An electronics hood on the robot's base has to be sealed against its panel to IP65.

The panel is flat steel sheet, only 3 mm thick. The hood's open rim measures 150 x 140 mm outside, with 6 mm corners, and 126 x 116 mm inside, with 7 mm corners. Four M4 screws pull it down at ±68 and ±63 mm from the centre. Round each screw a brass sleeve, 8 mm outside, stops the hood 2 mm above the panel.

Fitters open the hood now and then to reach the plugs beneath. Hall air is dusty, surfaces are hosed down, and it is 5 to 45 °C. We need 400 seals a year.

Thin sheet decides this one. A solid rubber gasket needs so much pressure that the panel would bow between the screws and leak there. Closed-cell foam seals at a light pressure and takes up small waves, and its closed cells don't soak up water.

I start from 3 mm foam. The sleeves stop it at 2 mm, so it is squeezed by a third each time, however hard the screws are turned.

The outline follows the hood's rim, which gives a 12 mm wide band all round. The four holes are 8 mm, to fit round the sleeves. They lie in the corners, 3 mm from the outer edge and about 6 mm from the window, so the seal runs unbroken inside the screws. A steel-rule die cuts outline, window and holes in one stroke.

The model, in CadQuery:

```python
"""Box gasket."""

import cadquery as cq

BOX = (150, 140, 72)
BOX_WALL = 12
BOX_SCREWS = [(x, y) for x in (-68, 68) for y in (-63, 63)]
BOX_FOAM_T = 3
BOX_SLEEVE = 8

box_window = (
    cq.Workplane("XY")
    .rect(BOX[0] - 2 * BOX_WALL, BOX[1] - 2 * BOX_WALL)
    .extrude(BOX_FOAM_T)
    .edges("|Z")
    .fillet(7)
)

result = (
    cq.Workplane("XY")
    .rect(*BOX[:2])
    .extrude(BOX_FOAM_T)
    .edges("|Z")
    .fillet(6)
    .cut(box_window)
    .faces(">Z")
    .workplane(origin=(0, 0, BOX_FOAM_T))
    .pushPoints(BOX_SCREWS)
    .hole(BOX_SLEEVE)
)
```
